- Lets a mixer's motor move sideways to tension a belt.
- It lies flat on a fixed 12 mm bracket. Two M8 screws come up through slots in the bracket and must grip this part; they move with it, 15 mm each way.
- Datum: the first screw, with x towards the motor. The second screw is at (48, 0). In mid-travel the bracket ends at x = 77 mm.
- Under the part hangs a 30 × 40 mm steel tube, the 40 mm side along y, centred at (108, −25). It carries the motor, whose axis is at x = 209 mm.
- Motor with mount: 12 kg, shaken in use and in transport.
- Wet, gritty site.
- 1,500 a year.

The part is a flat plate that clamps on the bracket and reaches past its edge to hold the tube. I cut it by laser from 8 mm S235, 142 × 69 mm with 6 mm corners.

With the motor slid fully out, its 118 N acts 147 mm beyond the bracket's edge. That is 17 N m, or 24 MPa in the plate, so even jolts of several times the weight do no harm.

The screws are turned from below, and tapped M8 holes save holding nuts on top. The 8 mm thickness gives one diameter of thread. The plate reaches 13 mm beyond the first screw.

At the other end it stands 6 mm beyond the tube on the outer side and on the side away from the screws, which leaves a ledge for the fillet weld. The tube is welded on three sides only: the side towards the bracket stays bare, as it comes within 1 mm of the bracket with the motor slid fully in. The tube is welded on square, as it sets the motor's shaft parallel to the driven one. The threads are masked for painting.

CAD program (FreeCAD, mm):

```python
"""Motor slide. The brief's datum, the first screw, is at (-9, 150) here; the underside, on the bracket, is at z = 0."""

import FreeCAD as App
import Part
from FreeCAD import Vector

THICK = 8
SLIDE_BOLT_X = (-9, 39)
SLIDE_BOLT_Y = 150
SLIDE_X, SLIDE_Y = (-22, 120), (99, 168)

plate = Part.makeBox(
    SLIDE_X[1] - SLIDE_X[0], SLIDE_Y[1] - SLIDE_Y[0], THICK, Vector(SLIDE_X[0], SLIDE_Y[0], 0)
)
upright = [e for e in plate.Edges if abs(e.Vertexes[0].Z - e.Vertexes[1].Z) > THICK / 2]
result = plate.makeFillet(6, upright)
for x in SLIDE_BOLT_X:
    result = result.cut(Part.makeCylinder(4, THICK, Vector(x, SLIDE_BOLT_Y, 0)))  # tapped M8

Part.show(result)
```
